In the metering pumps of a spraying drone, rollers squeeze a soft tube shut as they travel round. Each spins on a fixed 3 mm steel pin between two cheeks 14.6 mm apart; the pin circles 11.1 mm from the pump's axis at 700 rpm, inside a race of 18.5 mm radius. The tube between them is 9 mm outside and 6 mm inside, and its two walls have to be pressed together by about a fifth, without being cut, in contact with stray pesticide and without oiling. Twelve go into every aircraft, 48,000 a year.

The diameter follows from the squeeze. Two walls of 1.5 mm pressed by a fifth leave 2.4 mm, so the roller must reach 18.5 - 2.4 = 16.1 mm from the axis. Less the pin's 11.1 mm, that is a 5 mm radius. But the bore is 0.2 mm wider than the pin, and the tube pushes the roller back by half of that. A 10 mm roller would therefore reach only 16.0 mm and press the walls by 0.5 mm, a sixth. At 10.2 mm, it reaches 11.1 + 5.1 - 0.1 = 16.1 mm and presses them by the full fifth.

A flattened tube is about 9.4 + 3 = 12.4 mm wide, so 14 mm of length covers it and leaves 0.6 mm of end play. The ends are rounded 0.6 mm to spare the tube.

The roller turns at about 16.1 / 5.1 × 700 = 2,210 rpm on its pin, some 0.35 m/s. Acetal runs dry on steel at that speed, and moulds cheaply by the tens of thousands.

The mould parts at mid-length, so the roller tapers from 10.2 mm to 10.06 mm toward both ends, and the bore opens from 3.2 mm. Each end has a dish 0.6 mm deep, which keeps the gate's stub off the cheek.

The model, in build123d:

```python
"""Pump roller."""

import math
from build123d import *

ROLLER_D = 10.2  # 0.2 makes up for the play on the pin
ROLLER_L = 14
ROLLER_DISH_D, ROLLER_DISH = 7, 0.6  # sinks the gate under the running face
CUT = Mode.SUBTRACT
SIDE = Plane.XZ


def tan(degrees):
    return math.tan(math.radians(degrees))


def outline(corners, inset=0):
    """A closed wire through corners (x, y) or (x, y, radius). inset moves all sides inward, or lists an amount for each."""
    count, points = len(corners), [Vector(*c[:2]) for c in corners]
    insets = list(inset) if isinstance(inset, (list, tuple)) else [inset] * count
    hand = math.copysign(1, sum(points[k - 1].cross(points[k]).Z for k in range(count)))
    ways = [(points[(k + 1) % count] - points[k]).normalized() for k in range(count)]
    bends = []
    for k, corner in enumerate(corners):
        a, b = ways[k - 1], ways[k]
        turn = math.atan2(a.cross(b).Z, a.dot(b))
        at = points[k] + (b * insets[k - 1] - a * insets[k]) * (hand / math.sin(turn))
        if len(corner) < 3 or not corner[2]:
            bends.append([at])
            continue
        r = max(corner[2] - hand * math.copysign(1, turn) * (insets[k - 1] + insets[k]) / 2, 0.4)
        run = r * abs(math.tan(turn / 2))
        bends.append([at - a * run, at + (b - a).normalized() * (r / math.cos(turn / 2) - r), at + b * run])
    edges = []
    for k, bend in enumerate(bends):
        edges += [Edge.make_three_point_arc(*bend)] if len(bend) == 3 else []
        edges.append(Edge.make_line(bend[-1], bends[(k + 1) % count][0]))
    return Wire(edges)


def rounds(places, d, start, end, plane=Plane.XY, draft=0):
    """Cylinders of diameter d at start; with draft they narrow toward the end."""
    long, way = abs(end - start), plane.z_dir * math.copysign(1, end - start)
    seats = [Plane(plane.from_local_coords((x, y, start)), x_dir=plane.x_dir, z_dir=way) for x, y in places]
    return Part([Solid.make_cone(d / 2, d / 2 - tan(draft) * long, long, s) if draft else Solid.make_cylinder(d / 2, long, s) for s in seats])


def boss(places, d, start, end, plane=Plane.XY, draft=0, mode=Mode.ADD):
    add(rounds(places, d, start, end, plane, draft), mode=mode)


def bore(places, d, start, end, plane=Plane.XY, draft=0):
    boss(places, d, start, end, plane, draft, CUT)


def turned(profile, mode=Mode.ADD, inset=0):
    """Revolves corners (radius, z) about z."""
    return revolve(SIDE * Face(outline(profile, inset)), Axis.Z, mode=mode)


CENTRE = [(0, 0)]

with BuildPart() as part:
    turned([(1.6, 0), (1.68, -ROLLER_L / 2), (ROLLER_D / 2 - 0.07, -ROLLER_L / 2, 0.6), (ROLLER_D / 2, 0), (ROLLER_D / 2 - 0.07, ROLLER_L / 2, 0.6), (1.68, ROLLER_L / 2)])
    for side in (1, -1):
        bore(CENTRE, ROLLER_DISH_D, side * ROLLER_L / 2, side * (ROLLER_L / 2 - ROLLER_DISH), draft=10)

result = part.part
```
